- Front half of a three-pole breaker's insulating housing. It encloses the arcs, 690 V, 55 kA, and carries the mechanism.
- Datum: middle pole (x), frame's front edge (y, rearward), mounting surface (z); mm.
- Rear half: meets it at y 198. Moving contacts: x 0 and ±90, 77.4 wide, 12 mm trunnions at y 198, z 140, hoods of radius 105.
- M6 through-bolts: x ±45, z 70, 310, 385; the upper four in 7.4 sleeves.
- Mechanism: on y 135; 8 thick couplers pass at z 149.5–195; the arms that drive them, 21 wide with their pins, reach y 142. Outer plate's screws (x, z): (116, 70), (114, 296).
- Arc chutes: from above, 76.6 wide, rim z 400; M6 at y 146.5.
- Earthed side sheets: x ±137; screws (y, z): (165, 49), (146, 296), (146, 380).
- Stowed crank: x 83, z 64. Sensor leads: x −106, z 62.
- Current sensors, in the rear half: necks 18 wide at x 0 and ±90, front at y 230, pass through the floor at z 88–96.
- Closed contacts push on the mechanism through the couplers, which then slope 28° down to the front and act 65 mm from the trunnions' axis: 480 N × 100/65 × 3 = 2.2 kN, so 2.0 kN forward and 1.0 kN down.
- 3,000 a year.

Beside an arc, nylon would melt. BMC is a thermoset and doesn't, so this half is compression moulded in it.

- **Split:** it runs through the trunnions' axis. Each half has half of every seat, and the moving contacts simply drop in.
- **Chambers:** they are 78 mm wide with 12 mm of wall between them. Tongues 4 mm high along the split enter the other half, so hot gas finds no straight gap between poles.
- **Toward the operator:** a lip in each chamber follows the contact's hood at 1 mm and shuts the arc off from the coupler's slot, which is only 9 mm wide.
- **Bolts:** the upper four pass through the walls between chambers, with about 2.2 mm of BMC on each side; the holes are wide enough for the insulating sleeves. All six run right through, and the lower four hold the mechanism, so it pulls mostly on steel and not on threads in the moulding.
- **Earthed screws:** at z 296 they would enter the chambers, so an 8 mm rib crosses there and encloses them.

The side sheets' and chutes' screw holes are drilled.

The part in build123d (millimetres):

```python
"""Front housing. The carriers are the moving contacts, and the cheeks are the earthed side sheets."""

import math
from functools import cache
from build123d import *

SIDES = (1, -1)
DRAFT = 0.5
POLE_PITCH = 90
POLES = {"L1": -POLE_PITCH, "L2": 0, "L3": POLE_PITCH}
ANGLE_Y = {"lower": 230, "upper": 256, "blade": 345}  # where the backs of the copper bars' angles bear; the lower one is also the sensors' front
CARRIER_PIVOT = (198, 140)
HOOD_R = 105
SENSOR_NECK = (18, -57)
HOUSING_X, HOUSING_Z = 137, (42, 400)
HOUSING_FRONT = 135
HOUSING_SPLIT = CARRIER_PIVOT[0]
HOUSING_WALL = 6
CHAMBER_W, CHAMBER_FLOOR, CHAMBER_R, DUCT_Z, ROOF_FALL = 78, 96, 3, (50, 88), 3
CHAMBER_RIB_Z, CHAMBER_RIB_T = 296, 8  # across the front of each chamber; it encloses the earthed screws of the cheeks and the outer plate
BOLT_X, BOLT_Z = POLE_PITCH / 2, (70, 310, 385)
BOLT_SLEEVE = (7.4, 6.1, 126)  # outside, bore, length: insulates the bolts that pass between the chutes
COUPLER_SLOT, COUPLER_RECESS = (9, 149.5, 195), 7.5  # width, bottom, top; the recess takes the pole arms' eyes
CHEEK_X = 140
CHEEK_SCREWS = [(165, 49), (146, CHAMBER_RIB_Z), (146, 380), (240, 49), (240, 86)]
CHUTE_Y = 205.5
CHUTE_SCREW = 59
CHUTE_LUG = 14
CHUTE_NUT_Z = 374
RACK_TRAVEL, RACK_TEST = 50, 32
OUTER_PLATE_SCREWS = [(116, 70), (114, CHAMBER_RIB_Z)]
RACK_SHAFT, RACK_SCREW_D, RACK_PITCH, RACK_TURNS, RACK_PLAY = (84, 90), 18, 1.5, 42, 0.1
RACK_CRANK, RACK_IN, FORK_IN = 33, -40, -53  # the angles from plumb, when connected
RACK_TO_TEST, RACK_SWING = (math.degrees(math.asin((out + RACK_PLAY) / RACK_CRANK + math.sin(math.radians(RACK_IN)))) - RACK_IN for out in (RACK_TEST, RACK_TRAVEL))
FORK_SLOPES = [math.tan(math.radians(a)) for a in (FORK_IN, FORK_IN + RACK_SWING)]
RACK_DROP = RACK_TURNS * RACK_PITCH / (FORK_SLOPES[1] - FORK_SLOPES[0])  # of the screw, under the shaft
RACK_SCREW = (83, RACK_SHAFT[1] - RACK_DROP)


def rect(u0, u1, v0, v1, r=0):
    with BuildSketch() as sketch:
        with Locations(((u0 + u1) / 2, (v0 + v1) / 2)):
            if r:
                RectangleRounded(abs(u1 - u0), abs(v1 - v0), r)
            else:
                Rectangle(abs(u1 - u0), abs(v1 - v0))
    return sketch.sketch


def rects(width, height, *centres, r=0):
    with BuildSketch() as sketch:
        with Locations(*centres):
            if r:
                RectangleRounded(width, height, r)
            else:
                Rectangle(width, height)
    return sketch.sketch


def discs(diameter, *centres):
    with BuildSketch() as sketch:
        with Locations(*centres):
            Circle(diameter / 2)
    return sketch.sketch


def outline(*corners):
    """A polygon; a corner's third number is its radius."""
    points = [c[:2] for c in corners]
    if sum(a[0] * b[1] - a[1] * b[0] for a, b in zip(points, points[1:] + points[:1])) < 0:
        points.reverse()
    with BuildSketch() as sketch:
        Polygon(*points, align=None)
        for corner in corners:
            if len(corner) > 2:
                fillet(sketch.vertices().sort_by_distance((*corner[:2], 0))[0], corner[2])
    return sketch.sketch


def prism(axis, start, end, *sketches, draft=0):
    """The sketches extruded along x (drawn in y, z), y (x, z) or z (x, y); with draft they shrink toward the end."""
    plane, sense = {"x": (Plane.YZ, 1), "y": (Plane.XZ, -1), "z": (Plane.XY, 1)}[axis]
    way, solids = (end - start) * sense, []
    for face in [face for sketch in sketches for face in sketch.faces()]:
        solid = Solid.extrude_taper(face, (0, 0, abs(way)), draft) if draft else Solid.extrude(face, (0, 0, way))
        solids.append(solid if solid.center().Z * way > 0 else solid.mirror(Plane.XY))
    return [plane.offset(sense * start).location * solid for solid in solids]


def pad(axis, start, end, *sketches, draft=0):
    add(prism(axis, start, end, *sketches, draft=draft))


def cut(axis, start, end, *sketches, draft=0):
    add(prism(axis, start, end, *sketches, draft=draft), mode=Mode.SUBTRACT)


def housing_rooms(back):
    """The poles' chambers in the half that ends there, rounded where the arc's pressure bends their walls."""
    floor, ledge = back + math.copysign(HOUSING_WALL, HOUSING_SPLIT - back), HOUSING_Z[1] - CHUTE_LUG
    over, under = (CHAMBER_RIB_Z + s * CHAMBER_RIB_T / 2 for s in SIDES)
    rooms = [(CHAMBER_FLOOR, 410, floor)] if back > HOUSING_SPLIT else [(CHAMBER_FLOOR, 410, CHUTE_Y - 50.5), (CHAMBER_FLOOR, under, floor), (over, ledge - 12, floor), (ledge - 0.5, 410, back)]
    cores = [(room, depth) for z0, z1, depth in rooms for room in prism("y", HOUSING_SPLIT, depth, rects(CHAMBER_W, z1 - z0, *[(x, (z0 + z1) / 2) for x in POLES.values()], r=CHAMBER_R + 1), draft=DRAFT)]
    return [room.fillet(CHAMBER_R, room.edges().filter_by_position(Axis.Y, floor - 0.1, floor + 0.1)) if depth == floor else room for room, depth in cores]


def over_roof(back):
    """The top of each half falls away from the split, so that its mould shuts on a slope over the chambers."""
    end, top = back + math.copysign(1, back - HOUSING_SPLIT), HOUSING_Z[1]
    eave = top - abs(end - HOUSING_SPLIT) * math.tan(math.radians(ROOF_FALL))
    return prism("x", -CHEEK_X, CHEEK_X, outline((HOUSING_SPLIT, top), (end, eave), (end, top + 20), (HOUSING_SPLIT, top + 20)))


def bolt_holes(back):
    return prism("y", back, HOUSING_SPLIT, discs(BOLT_SLEEVE[0] + 1.2, *[(s * BOLT_X, z) for s in SIDES for z in BOLT_Z]), draft=DRAFT)


def housing_half(back):
    """A tray from the split to its back, with the rooms cored, the carriers' seats and the bolt holes."""
    floor = back + math.copysign(HOUSING_WALL, HOUSING_SPLIT - back)
    pad("y", HOUSING_SPLIT, back, rect(-HOUSING_X, HOUSING_X, HOUSING_Z[0], HOUSING_Z[1] + 5, 3), draft=DRAFT)
    add(over_roof(back), mode=Mode.SUBTRACT)
    cut("y", HOUSING_SPLIT, floor, rect(-129, 129, *DUCT_Z, 3), draft=DRAFT)  # wiring duct
    for room in housing_rooms(back):
        add(room, mode=Mode.SUBTRACT)
    screws = [p for p in CHEEK_SCREWS if (p[0] < HOUSING_SPLIT) == (back < HOUSING_SPLIT)]
    for y, z in [p for p in screws if p[1] < CHAMBER_FLOOR]:
        pad("y", floor, y + math.copysign(7, y - floor), rects(17, 12, *[(s * (HOUSING_X - 12), z) for s in SIDES], r=2), draft=1)
    pad("y", floor, HOUSING_SPLIT, discs(14, *[(s * BOLT_X, BOLT_Z[0]) for s in SIDES]), draft=DRAFT)
    add(bolt_holes(back), mode=Mode.SUBTRACT)
    add([seat for x in POLES.values() for seat in prism("x", x - 44, x + 44, discs(12.2, CARRIER_PIVOT))], mode=Mode.SUBTRACT)
    for side in SIDES:
        cut("x", side * HOUSING_X, side * (HOUSING_X - 16), discs(4, *screws))


def barrier_joints(play):
    """The tongues that keep gas from crossing between the poles, or out to the cheeks."""
    sleeve, (_, pivot), top = BOLT_SLEEVE[0] / 2 + 0.1, CARRIER_PIVOT, HOUSING_Z[1] - 2
    low, trunnions = (CHAMBER_FLOOR - 4, pivot - 7), (pivot - 8, pivot + 8)
    inner = [(BOLT_X, 2, span) for span in (low, (pivot + 7, BOLT_Z[1] - sleeve), (BOLT_Z[1] + sleeve, BOLT_Z[2] - sleeve), (BOLT_Z[2] + sleeve, top))]
    outer = [(HOUSING_X - 4, 1.3, span) for span in (low, (pivot + 7, top))]
    return [rect(s * x - half - play, s * x + half + play, z0 - play, z1 + play) for s in SIDES for x, half, (z0, z1) in (*inner, (BOLT_X, 0.9 + play, trunnions), *outer)]


def nut_slots(side, face):
    return prism("y", face, CHUTE_Y + side * (CHUTE_SCREW - 6), rects(10.6, 5.8, *[(x, CHUTE_NUT_Z - 2.75) for x in POLES.values()]), draft=DRAFT)


def chute_seat(side, face, root, end):
    """A boss under each chute's lug, with a slot from the housing's face for the nut."""
    y, ledge = CHUTE_Y + side * CHUTE_SCREW, HOUSING_Z[1] - CHUTE_LUG
    pad("y", root, end, *[rect(x - 11, x + 11, CHUTE_NUT_Z - 14, ledge - 0.05, 2) for x in POLES.values()], draft=DRAFT)
    add(nut_slots(side, face), mode=Mode.SUBTRACT)
    cut("z", ledge + 1, CHUTE_NUT_Z - 9, discs(6.6, *[(x, y) for x in POLES.values()]))


def coupler_windows(wider, higher, radius):
    width, low, high = COUPLER_SLOT
    return rects(width + wider, high - low + higher, *[(x, (low + high) / 2) for x in POLES.values()], r=radius)


def arm_recesses():
    return prism("y", HOUSING_FRONT, HOUSING_FRONT + COUPLER_RECESS, coupler_windows(16, 5, 3), draft=1)


def floor_gaps(wider, higher):
    """Where each sensor's neck passes down into the wiring duct."""
    half = (SENSOR_NECK[0] + wider) / 2
    return [rect(x - half, x + half, DUCT_Z[1] - higher, CHAMBER_FLOOR + higher) for x in POLES.values()]


@cache
def make_front_housing():
    floor, recess = HOUSING_FRONT + HOUSING_WALL, HOUSING_FRONT + COUPLER_RECESS
    with BuildPart() as lips:  # with the carriers' hoods they shut the arc off from the couplers' slots
        pad("y", floor, 167, *[rect(x - CHAMBER_W / 2 - 1, x + CHAMBER_W / 2 + 1, 225, 245) for x in POLES.values()], draft=1)
        cut("x", -HOUSING_X, HOUSING_X, discs(2 * HOOD_R + 2, CARRIER_PIVOT))
    with BuildPart() as housing:
        housing_half(HOUSING_FRONT)
        add(lips.part)
        pad("y", floor, recess + 2.8, coupler_windows(24, 13, 6), draft=1)
        add(arm_recesses(), mode=Mode.SUBTRACT)
        cut("y", recess + 2.8, recess, coupler_windows(0, 0, 0.5), draft=1)
        cut("y", HOUSING_FRONT, floor, rect(-118, -94, 56, 68, 4), discs(RACK_SCREW_D, RACK_SCREW), draft=1)  # sensor leads; the stowed crank
        pad("y", HOUSING_SPLIT, HOUSING_SPLIT + 4, *barrier_joints(0), draft=3)
        pad("y", HOUSING_SPLIT, ANGLE_Y["lower"] - 0.2, *floor_gaps(0.6, 0), draft=DRAFT)  # shut the floor in front of the sensors' necks
        pad("y", HOUSING_FRONT + HOUSING_WALL, HOUSING_FRONT + 20, discs(13, *OUTER_PLATE_SCREWS), draft=1)
        cut("y", HOUSING_FRONT, HOUSING_FRONT + 17, discs(5.3, *OUTER_PLATE_SCREWS), draft=DRAFT)
        chute_seat(-1, HOUSING_FRONT, floor, CHUTE_Y - 50.5)
    return housing.part


result = make_front_housing()
```
